A camera drone shows a blue light strip at each corner of its nose. This part brings the light of two LEDs to the left corner's surface. Coordinates in mm: x left of the middle plane, y aft, z above ground.

- Window in a 1 mm bezel, seen from the front (x, z): (16.1, 39.9), (16.8, 41.1), (22, 41.9), (25.1, 43.7), (26.7, 43.7), (26.7, 42.9), (22.7, 40), (16.9, 39.5). These points hold at y -72; the window itself is 0.05 larger all round, for glue. It narrows forward by 0.6° a side; the part enters from behind.
- The bezel's curved outer face runs from y -72.6 at x 16.3 to about y -61 at x 26.7.
- LED board, 13 x 7 x 0.8: front face y -53.8, centre (21.3, 41.6), with 1.5 holes 4.6 either side. The part carries this board and keeps off its LEDs.
- Outdoors, 0 to 40 °C; no load but the board and its two wires.
- 30,000 a year.

The light has to cross 7 to 19 mm between board and bezel, so the strip itself runs back nearly to the LEDs as a solid bar of blue-tinted polycarbonate. Injection moulding gives its bent outline and clear faces in one shot.

The bar tapers with the window and is bonded there. Its front follows the bezel's curve and stands 0.3 mm proud, so the edge of the window does not shade it. Neither taper nor flange can set this depth: with 0.05 mm of glue a side, the taper would wedge only 0.05 / tan 0.6° = 4.8 mm further forward, and the flange's outer edge would meet the back of the bezel after about 1.3 mm. Two ribs, 1 mm wide, therefore run along the bar from the flange and stop against the back of the bezel. One lies near each end of the window, as a single stop would let the other end slide too far. The part is pushed home on them and held there until the glue has set. The light that strays into the ribs is lost behind the bezel, but they add less than a tenth to the bar's section.

At the back, a flange of 12.4 x 5.2 x 1 mm spreads beyond the narrow strip to make room for two pegs. Their 2.4 mm shoulders hold the board 1.8 mm behind the flange, which leaves space for the LEDs. The 1.4 mm ends pass through the board and are staked hot into 2.4 mm heads, so the board needs no screws.

CAD program (CadQuery, mm):

```python
"""Light guide left, drawn with its pegs already staked. For the mould, take make_light_guide_left(heads=False): its pegs have straight ends, 2.27 long."""

import math
import cadquery as cq

SIDES = (1, -1)
THIN = 1.0
PLAN = [(0, -76.8), (7, -76.4), (13, -75.4), (17, -73.7), (20.7, -70.7), (25.1, -65.7), (29.2, -59.6), (31.6, -54.6), (32.9, -48.5),
        (33.5, -38), (33.8, -27), (33.7, -20.5), (32.4, -15.9), (29, -11.3), (25.8, -6.8), (24.1, -1), (23.7, 8), (23.6, 25), (23.5, 47), (23.2, 70)]
LIGHT = [(16.1, 39.9), (16.8, 41.1), (22, 41.9), (25.1, 43.7), (26.7, 43.7), (26.7, 42.9), (22.7, 40), (16.9, 39.5)]
INSERT_FACE = 1.3
LIGHT_BACK, LIGHT_BOARD_Y, LIGHT_AT, LIGHT_PEGS, LIGHT_PEG = -56.6, -53.8, (21.3, 41.6), 4.6, 1.4
LIGHT_STOPS = [(17.5, 41.3), (25.7, 42.2)]      # (x, z) of the ribs that stop against the back of the bezel


def lean(height, angle=0.6):
    return abs(height) * math.tan(math.radians(angle))


def whole(half):
    """A symmetric line from its half, which starts on or beside the middle plane."""
    return [(-x, v) for x, v in half[::-1] if x] + list(half)


def inset_line(points, inset):
    """A line that runs anticlockwise, moved inward."""
    points = [cq.Vector(*p) for p in points]
    ways = [(b - p).normalized() + (p - a).normalized() for a, p, b in zip(points, points[1:], points[2:])]
    ways = [w.normalized() for w in [points[1] - points[0], *ways, points[-1] - points[-2]]]
    return [(p.x - inset * w.y, p.y + inset * w.x) for p, w in zip(points, ways)]


def hull(inset, low, high):
    """The body's plan, a smooth outline closed by a straight line between its ends."""
    points = whole(PLAN)
    steps = [0]
    for a, b in zip(points, points[1:]):
        steps.append(steps[-1] + math.dist(a, b))
    return (
        cq.Workplane("XY", origin=(0, 0, low))
        .spline(inset_line(points, inset), parameters=steps)
        .close()
        .extrude(high - low)
    )


def light_pipe():
    """The light's V, drafted from the nose back to its flange."""
    ends = [
        cq.Workplane("XZ", origin=(0, y, 0))
        .polyline(LIGHT[::-1])
        .close()
        .offset2D((y + 72) * lean(1), "intersection")
        .val()
        for y in (-76, LIGHT_BACK)
    ]
    return cq.Workplane(obj=cq.Solid.makeLoft(ends, True))


def stop(x, z):
    """A drafted rib, with its sizes at the tip."""
    length = 72 + LIGHT_BACK
    grow = 2 * lean(length)
    return (
        cq.Workplane("XZ", origin=(x, LIGHT_BACK, z))
        .rect(THIN + grow, 1.4 + grow)
        .workplane(offset=length)
        .rect(THIN, 1.4)
        .loft(ruled=True)
    )


def flange(x, z):
    grow = lean(THIN)
    root = cq.Sketch().rect(12.4 + 2 * grow, 5.2 + 2 * grow).vertices().fillet(1 + grow)
    tip = cq.Sketch().rect(12.4, 5.2).vertices().fillet(1)
    return (
        cq.Workplane("XZ", origin=(x, LIGHT_BACK + THIN, z))
        .placeSketch(root, tip.moved(cq.Location(cq.Vector(0, 0, THIN))))
        .loft(ruled=True)
    )


def peg(x, z, heads):
    """A drafted post up to the board, and the peg that passes through it."""
    profile = [
        (0, LIGHT_BACK),
        (1.2 + lean(LIGHT_BOARD_Y - LIGHT_BACK), LIGHT_BACK),
        (1.2, LIGHT_BOARD_Y),
        (LIGHT_PEG / 2, LIGHT_BOARD_Y),
    ]
    if heads:
        end = LIGHT_BOARD_Y + 1.3
        profile += [(LIGHT_PEG / 2, LIGHT_BOARD_Y + 0.8), (1.2, LIGHT_BOARD_Y + 0.8), (1.2, end), (0, end)]
    else:
        end = LIGHT_BOARD_Y + 2.27
        profile += [(LIGHT_PEG / 2, end), (0, end)]
    return cq.Workplane("XY", origin=(x, 0, z)).polyline(profile).close().revolve(360, (0, 0), (0, 1))


def make_light_guide_left(heads=True):
    x, z = LIGHT_AT
    guide = light_pipe().intersect(hull(INSERT_FACE - 0.3, 30, 50))
    bezel = hull(INSERT_FACE + THIN, 30, 50)
    for sx, sz in LIGHT_STOPS:      # they end on the bezel's inner face, and so set how far the front stands proud
        guide = guide.union(stop(sx, sz).intersect(bezel))
    guide = guide.union(flange(x, z))
    for side in SIDES:
        guide = guide.union(peg(x + side * LIGHT_PEGS, z, heads))
    return guide


result = make_light_guide_left()
```
